On top of a machine's beam, a 25 mm spindle carries a reel of strip; a second one winds up paper. Both need the same housing, twenty a year.

Datum: the spindle's axis above the beam's centreline, x towards the reel. The beam's top is 126 mm below the axis and 40 mm wide, with M8 nuts in its slot. Two bearings, 25 x 42 x 9, lie at x -16 to -7 and x 11 to 20. The gear motor's face is at x -20, and a boss round its shaft, 34 mm across, stands 3 mm out towards the reel. Its frame is 80 mm square, centred 15 mm below the axis, with M5 threads 33.2 mm either way from that centre. The spindle grips the motor's shaft with a set screw at x 2, which must be reached with a key. The full reel weighs 14 kg, with its centre at x 78.

The reel overhangs, so the front bearing carries 137 N x 90/27 = 460 N, and the two seats must be in line. I bore both as one 41.98 mm hole from the reel's side, 36 mm deep, against a 4 mm lip. A 36 mm opening in the lip passes the motor's boss and shaft.

The block is aluminium 6061, milled in three set-ups: from the reel's side, from below for the foot's holes, and from one side for the key's hole. It is 40 mm thick like the beam and 80 mm wide like the motor, whose four M5 screws pass right through from counterbores.

The foot is 130 mm wide and 15 mm thick. Its M8 screws stand 54 mm to each side, which lets their heads clear the body's 6.5 mm corner radius. Tipping about the beam's edge gives 137 x 58 = 8 N m, or about 200 N on each screw. A 7 mm hole through one side wall lets a key reach the set screw.

The model, in build123d:

```python
"""Spindle block."""

import math
from build123d import *

DOWN = (0, 0, -1)
RIGHT = (1, 0, 0)
FAR = (0, 1, 0)
BOTH = (-1, 1)
PITCH = {3: 0.5, 4: 0.7, 5: 0.8, 6: 1, 8: 1.25, 10: 1.5, 12: 1.75, 16: 2}
CORE = {3: 2.5, 4: 3.3, 5: 4.2, 6: 5, 8: 6.8, 10: 8.5, 12: 10.2, 16: 14}
CLEAR = {3: 3.4, 4: 4.5, 5: 5.5, 6: 6.6, 8: 9, 10: 11}
COUNTERBORE = {3: 6.5, 4: 8, 5: 10, 6: 11, 8: 15}
SUNK_HEAD = 2.24  # ISO 10642, in diameters
PRESS_FIT = 0.02
PROFILE = 40
BEARING_6905 = (25, 42, 9, 30)
BEAM_Z = 1392
REEL_Z = 1598
BLOCK_FOOT, BLOCK_BOLT, GEAR_FRAME, GEAR_OFFSET, GEAR_BOLT = 15, 54, 80, 15, 33.2  # 80 mm gearhead
SPINDLE_X, SPINDLE_COLLAR = (-16, 195), (-7, 11)


def grid(a, b, about=(0, 0)):
    return [(about[0] + s * a, about[1] + t * b) for s in BOTH for t in BOTH]


def at_x(x, points):
    return [(x, y, z) for y, z in points]


def end_view(x):
    """Sketch plane with y to the right and z up; it extrudes toward +x."""
    return Plane.YZ.offset(x)


def outline(*corners):
    """A face through corners (a, b) or (a, b, radius)."""
    points, ends, edges = [Vector(c[0], c[1]) for c in corners], [], []
    for k, corner in enumerate(corners):
        p, r = points[k], corner[2] if len(corner) > 2 else 0
        a, b = (points[k - 1] - p).normalized(), (points[(k + 1) % len(points)] - p).normalized()
        half = math.acos(a.dot(b)) / 2
        ends.append((p + a * (r / math.tan(half)), p + (a + b).normalized() * (r / math.sin(half) - r), p + b * (r / math.tan(half))))
    for (start, middle, end), following in zip(ends, ends[1:] + ends[:1]):
        if (start - end).length > 1e-6:
            edges.append(Edge.make_three_point_arc(start, middle, end))
        if (following[0] - end).length > 1e-6:
            edges.append(Edge.make_line(end, following[0]))
    face = Face(Wire(edges))
    return face if face.normal_at().Z > 0 else -face


def hole(kind, d, points, way, depth, sunk=0):
    """Holes that start at points on a face which looks toward way.
    drill, ream, bore, window: of diameter d; pocket: with a flat floor; tap, fine tap, blind tap, clear, counterbore, countersink: for a screw M d."""
    r = CLEAR[d] / 2 if kind in ("clear", "counterbore", "countersink") else d / 2
    wall = [(r, 0), (r, -depth), (0, -depth)]
    if kind == "blind tap":
        core, floor = CORE[d] / 2, depth + 2 * PITCH[d]
        wall[2:] = [(core, -depth), (core, -floor), (0, -floor - 0.6 * core)]
    elif kind == "blind ream":
        wall[2:] = [(r - 0.1, -depth - 1), (0, -depth - 1 - 0.6 * (r - 0.1))]
    elif kind == "counterbore":
        wall[:1] = [(COUNTERBORE[d] / 2, 0), (COUNTERBORE[d] / 2, -sunk), (r, -sunk)]
    elif kind == "countersink":
        wall[:1] = [(SUNK_HEAD * d / 2, 0), (r, r - SUNK_HEAD * d / 2)]
    cutter = Solid.revolve(Plane.XZ * outline((0, 0), *wall), 360, Axis.Z)
    with Locations(*[Plane(origin=p, z_dir=way) for p in points]):
        add(cutter, mode=Mode.SUBTRACT)


BLOCK_Z = BEAM_Z + 2 * PROFILE - REEL_Z
GEAR_BOLTS = grid(GEAR_BOLT, GEAR_BOLT, (0, -GEAR_OFFSET))

half = [(BLOCK_BOLT + 11, BLOCK_Z), (BLOCK_BOLT + 11, BLOCK_Z + BLOCK_FOOT), (GEAR_FRAME / 2, BLOCK_Z + BLOCK_FOOT, 6.5), (GEAR_FRAME / 2, GEAR_FRAME / 2 - GEAR_OFFSET, 3)]
with BuildPart() as housing:
    with BuildSketch(end_view(-PROFILE / 2)):
        add(outline(*half, *[(-c[0], *c[1:]) for c in half[::-1]]))
        Circle(BEARING_6905[1] / 2 - 3, mode=Mode.SUBTRACT)
    extrude(amount=PROFILE)
    hole("bore", BEARING_6905[1] - PRESS_FIT, [(PROFILE / 2, 0, 0)], RIGHT, PROFILE / 2 - SPINDLE_X[0])
    hole("counterbore", 5, at_x(PROFILE / 2, GEAR_BOLTS), RIGHT, PROFILE, 5.5)
    hole("clear", 8, [(0, s * BLOCK_BOLT, BLOCK_Z) for s in BOTH], DOWN, BLOCK_FOOT)
    hole("drill", 7, [(sum(SPINDLE_COLLAR) / 2, GEAR_FRAME / 2, 0)], FAR, GEAR_FRAME / 2 - 19)  # reaches the set screw

result = housing.part
```
